A slide-in drone battery needs a floor that carries its cell and locks the pack in the body, 200,000 a year. With the pack's nose at x 0 and the case's lower rim at z 0, the rim is 22.8 mm wide and 45.7 long with 1.05 mm walls and, at each corner of the nose, a bevel 5.0 long and 3.6 wide. It is welded to the floor ultrasonically, and its tail opening stops anything that rises above z 1.6. The cell, 38 × 20 × 7.5 mm, starts at x 6.05; a connector 4.4 mm long sits at the nose and takes the push of plugging in. The body's rails end at z -1.0, and its rear wall, inner face at x 43.7, stands up to z -1.45. A finger should release the pack with about 4 N, pressing up near x 49.

Making the latch part of the floor saves a spring and a piece, and ABS stands the bending.

- The plate is 0.95 mm thick and clears the rails by 0.05 mm.
- The latch is a tongue 13 mm wide and 1.4 thick, freed by 1.0 mm slits from x 29.5 to the tail. Its 0.9 mm hook stands at x 43.5, just inside the body's wall, with a ramp in front that lifts it over on the way in.
- Release takes about 3.7 N at some 20 mm from the root: 3.7 × 20 / (13 × 1.4² / 6) = 17 MPa. I estimate 25 MPa when a harder squeeze brings the tongue against the case.
- A ladder of ribs 1.85 mm high carries the cell above the moving tongue, centres the case and stiffens the tongue's root.
- A small block behind the connector takes the plugging force and shields the cell.
- The case's weld needs an energy director, as a flat plate would heat over the rim's whole 1.05 mm and weld in patches. So a pointed ridge 0.3 mm high and 0.6 wide stands on the plate under the middle of the case's wall, and melts in the weld. It leaves gaps at the connector, the latch and the corners, since the pack needn't be watertight.

CAD program (CadQuery, mm):

```python
"""Battery floor. The brief's x 0 and z 0 lie at x -6.5 and z 12.1 here."""

import cadquery as cq

WALL = 1.05
SKIN = 0.95
RIB = 1.05
PLAY = 0.15  # a side, between mouldings
TAIL_X = 38.1
SILL_Z = 11.1
PACK_X = -6.5
PACK_END = 39.2
PACK_W = 22.8
PACK_WALL = WALL
PACK_Z = SILL_Z + 0.05
CELL_L = 38.0
CELL_LIFT = 1.85
CELL_PLAY = 0.6
PACK_NOSE = (5.0, 3.6)  # length and width of the bevels that lead the pack in
CELL_RIBS = (1.5, 12.0)
LATCH_ROOT = 23.0
LATCH_END = 44.0
LATCH_W = 13.0
LATCH_T = 1.4
LATCH_SLIT = 1.0
LATCH_HOOK = 0.9
PLUG_W = 6.0
PLUG_H = 3.6
PLUG_L = 4.4
DIRECTOR_H = 0.3  # the weld's energy director, twice as wide as high


def both_sides(half):
    """A symmetric outline from its right half."""
    return [(x, -y) for x, y in half] + half[::-1]


def block(x0, x1, y0, y1, z0, z1, taper=0):
    """A rectangular block from z0 to z1; it narrows toward z1 by the taper."""
    return (
        cq.Workplane("XY", origin=((x0 + x1) / 2, (y0 + y1) / 2, z0))
        .rect(x1 - x0, y1 - y0)
        .extrude(z1 - z0, taper=taper)
    )


PACK_PLAN = both_sides([(PACK_X, PACK_W / 2 - PACK_NOSE[1]), (PACK_X + PACK_NOSE[0], PACK_W / 2), (PACK_END, PACK_W / 2)])
CELL_X = PACK_END - PACK_WALL - CELL_PLAY - CELL_L

top, wide, hook, inside = PACK_Z + SKIN, LATCH_W / 2, TAIL_X - SKIN - PLAY, PACK_W / 2 - PACK_WALL - 0.1
under, bed, beam = top - LATCH_T, top + CELL_LIFT, wide + LATCH_SLIT + 0.1


def director(plane, at, start, end):
    """A triangular ridge on the floor, from start to end along the plane's normal."""
    return (
        cq.Workplane(plane)
        .workplane(offset=start)
        .polyline([(at - DIRECTOR_H, top), (at + DIRECTOR_H, top), (at, top + DIRECTOR_H)])
        .close()
        .extrude(end - start)
    )


floor = (
    cq.Workplane("XY", origin=(0, 0, PACK_Z))
    .polyline(PACK_PLAN)
    .close()
    .extrude(SKIN)
    .edges("|Z and (not >X)")
    .fillet(1.5)
    .edges("|Z and >X")
    .fillet(1.2)
)

# energy director under the middle of the case's wall, along the sides, the nose and the tail; it melts in the weld
for way in (-1, 1):
    floor = (
        floor
        .union(director("YZ", way * (PACK_W - PACK_WALL) / 2, PACK_X + PACK_NOSE[0], PACK_END - PACK_WALL))
        .union(director("XZ", PACK_X + PACK_WALL / 2, way * (PLUG_W / 2 + 0.5), way * (PACK_W / 2 - PACK_NOSE[1] - 0.5)))
        .union(director("XZ", PACK_END - PACK_WALL / 2, way * beam, way * inside))
    )

# a ladder of ribs carries the cell, locates the case and stiffens the latch's root
for x in (*CELL_RIBS, LATCH_ROOT - RIB):
    floor = floor.union(block(x, x + RIB, -inside, inside, top, bed))
side_ribs = (
    block(LATCH_ROOT - RIB, PACK_END - PACK_WALL - 0.1, beam, beam + RIB, top, bed)
    .union(block(PACK_END - 4, PACK_END - 4 + RIB, beam, inside, top, bed))
    .union(block(CELL_RIBS[-1], LATCH_ROOT, wide / 2, wide / 2 + RIB, top, bed))
)
slit = block(LATCH_ROOT, PACK_END + 1, wide, wide + LATCH_SLIT, PACK_Z, top)
floor = floor.union(side_ribs).union(side_ribs.mirror("XZ"))
floor = floor.cut(slit).cut(slit.mirror("XZ"))

# backs the socket and shields the cell
floor = floor.union(block(PACK_X + PLUG_L, CELL_X - CELL_PLAY, -PLUG_W, PLUG_W, top, top + PLUG_H + 1.2, taper=0.55))

# the latch: a tongue with a hook that catches the body's rear wall, and a finger pad
latch = (
    cq.Workplane("XZ")
    .polyline([
        (LATCH_ROOT - 4, PACK_Z),
        (LATCH_ROOT - 2, under),
        (hook - 3, under),
        (hook - 0.5, under - LATCH_HOOK),
        (hook, under - LATCH_HOOK),
        (hook, under),
        (LATCH_END - 1, under),
        (LATCH_END - 1, under - 0.8),
        (LATCH_END, under - 0.8),
        (LATCH_END, top),
        (LATCH_ROOT - 4, top),
    ])
    .close()
    .extrude(wide, both=True)
)

result = floor.union(latch)
```
